The front of a rack battery pack needs a black face that lets air in, hides the battery retainer and comes off with two screws; 3,000 are needed a year. Measured from the centre of the case's front edge, the case is 438 by 87 mm, M4 nuts sit at x ±195 in steel wings 1.2 mm behind that edge, the wings' top edges are 20.5 mm above centre and the cover's underside 42.5 mm above; the retainer ends at x ±148, and its screw heads stand 3.6 mm proud. At least 363 mm² of opening is required for hydrogen venting, rack screws leave 450 mm of width, and the bezel should stay up by itself while its screws are driven.

Injection-moulded flame-retardant ABS gives grille, wells and hooks in one piece. The shell matches the case at 438 by 87 mm, is 20 mm deep with 2.5 mm walls, and has 1 degree of draft from its parting line at the rim.

Twenty-nine slots of 40 by 3 mm open about 3,400 mm², far above the need, so the rear of the pack sets the air flow. Two ribs behind the face, above and below the slots, stiffen it.

The screw wells reach 1.5 mm behind the rim and land on the steel wings. The screws clamp there, and the rim stays 0.3 mm off the case instead of being bent against it.

Two horns at x ±150 pass the retainer's ends and lie between wings and cover, with about 0.6 mm of play in height at the wings. The bezel hangs on them until the screws are in.

CAD program (FreeCAD, mm):

```python
"""Bezel: x across, y up, z forward from its rim, which stands 0.3 mm in front of the case's edge."""

import FreeCAD as App
import Part
from FreeCAD import Vector
from math import radians, tan

WIDTH, HEIGHT = 438, 87
T = 1.2
COVER_T = 1
MID_Z = HEIGHT / 2
FIT = 0.25  # play of the horns in height at their roots; draft adds to it
GUIDE_H = 64
BEZEL_D, BEZEL_WALL, BEZEL_GAP, BEZEL_R, BEZEL_EDGE, BEZEL_DRAFT = 20, 2.5, 0.3, 4.5, 3.5, 1
WELL_D, WELL_WALL, WELL_HOLE, WELL_PITCH = 10, 1.6, 5, 390
GRILLE, GRILLE_PITCH, GRILLE_COUNT = (40, 3), 12, 29
RIB_T, RIB_H, RIB_PITCH = 1.4, 7, 52
HORN_T, HORN_L, HORN_PITCH, HORN_DRAFT = 1.8, 18, 300, 0.5
WELL_Z = -T - BEZEL_GAP


def joined_arcs(arcs):
    """A closed wire of arcs with straight lines between them."""
    edges = []
    for arc, following in zip(arcs, arcs[1:] + arcs[:1]):
        start = arc.valueAt(arc.LastParameter)
        end = following.valueAt(following.FirstParameter)
        edges += [arc, Part.makeLine(start, end)]
    return Part.Wire(edges)


def rounded_rect(width, height, radius, z):
    """A centred rectangle with rounded corners."""
    x, y = width / 2 - radius, height / 2 - radius
    corners = [(x, y, 0), (-x, y, 90), (-x, -y, 180), (x, -y, 270)]
    return joined_arcs(
        [
            Part.makeCircle(radius, Vector(cx, cy, z), Vector(0, 0, 1), angle, angle + 90)
            for cx, cy, angle in corners
        ]
    )


def tray(width, height, radius, depth, edge):
    """A drafted block with rounded corners and a rounded front edge."""
    inset = depth * tan(radians(BEZEL_DRAFT))
    rim = rounded_rect(width, height, radius, 0)
    front = rounded_rect(width - 2 * inset, height - 2 * inset, radius - inset, depth)
    block = Part.makeLoft([rim, front], True, True)
    face = max(block.Faces, key=lambda f: f.CenterOfMass.z)
    return block.makeFillet(edge, face.Edges)


def drafted_bar(root, width, height, length, draft):
    """A rectangular bar that narrows from its root towards -z."""
    inset = length * tan(radians(draft))
    sections = []
    for z, d in ((0, 0), (-length, inset)):
        x, y = width / 2 - d, height / 2 - d
        corners = [(-x, -y), (x, -y), (x, y), (-x, y), (-x, -y)]
        sections.append(Part.makePolygon([root + Vector(cx, cy, z) for cx, cy in corners]))
    return Part.makeLoft(sections, True, True)


back = BEZEL_D - BEZEL_WALL  # inner side of the face
bezel = tray(WIDTH, HEIGHT, BEZEL_R, BEZEL_D, BEZEL_EDGE).cut(
    tray(
        WIDTH - 2 * BEZEL_WALL,
        HEIGHT - 2 * BEZEL_WALL,
        BEZEL_R - BEZEL_WALL,
        back,
        BEZEL_EDGE - BEZEL_WALL,
    )
)
for y in (-RIB_PITCH / 2, RIB_PITCH / 2):
    bezel = bezel.fuse(drafted_bar(Vector(0, y, back), WELL_PITCH, RIB_T, RIB_H, BEZEL_DRAFT))

# Screw wells reach back to the steel wings
bore, slope = WELL_D / 2, tan(radians(BEZEL_DRAFT))
flare = (back - WELL_Z) * slope
for x in (-WELL_PITCH / 2, WELL_PITCH / 2):
    base = Vector(x, 0, WELL_Z)
    floor = Vector(x, 0, WELL_Z + BEZEL_WALL)
    well = Part.makeCone(bore + WELL_WALL, bore + WELL_WALL + flare, back - WELL_Z, base)
    hole = Part.makeCylinder(WELL_HOLE / 2, BEZEL_WALL, base)
    pocket = Part.makeCone(bore, bore + flare, back - WELL_Z, floor)
    bezel = bezel.fuse(well).cut(hole).cut(pocket)

# Roots of the ribs and wells
root_x, root_y = WELL_PITCH / 2 + WELL_D, RIB_PITCH / 2 + RIB_T
roots = App.BoundBox(-root_x, -root_y, back - 0.01, root_x, root_y, back + 0.01)
bezel = bezel.makeFillet(RIB_T / 2, [e for e in bezel.Edges if roots.isInside(e.CenterOfMass)])

# Two horns pass the retainer's ends and lie between wings and cover: the bezel hangs on them without its screws
low, high = GUIDE_H - MID_Z, MID_Z - COVER_T
horns = [
    drafted_bar(
        Vector(x, (low + high) / 2, back), HORN_T, high - low - FIT, back + HORN_L, HORN_DRAFT
    )
    for x in (-HORN_PITCH / 2, HORN_PITCH / 2)
]
length, width = GRILLE
end = (length - width) / 2
outline = joined_arcs(
    [
        Part.makeCircle(width / 2, Vector(0, end, back), Vector(0, 0, 1), 0, 180),
        Part.makeCircle(width / 2, Vector(0, -end, back), Vector(0, 0, 1), 180, 360),
    ]
)
slot = Part.Face(outline).extrude(Vector(0, 0, BEZEL_WALL))
grille = [
    slot.translated(Vector((i - (GRILLE_COUNT - 1) / 2) * GRILLE_PITCH, 0, 0))
    for i in range(GRILLE_COUNT)
]
result = bezel.fuse(horns).cut(grille)
Part.show(result)
```
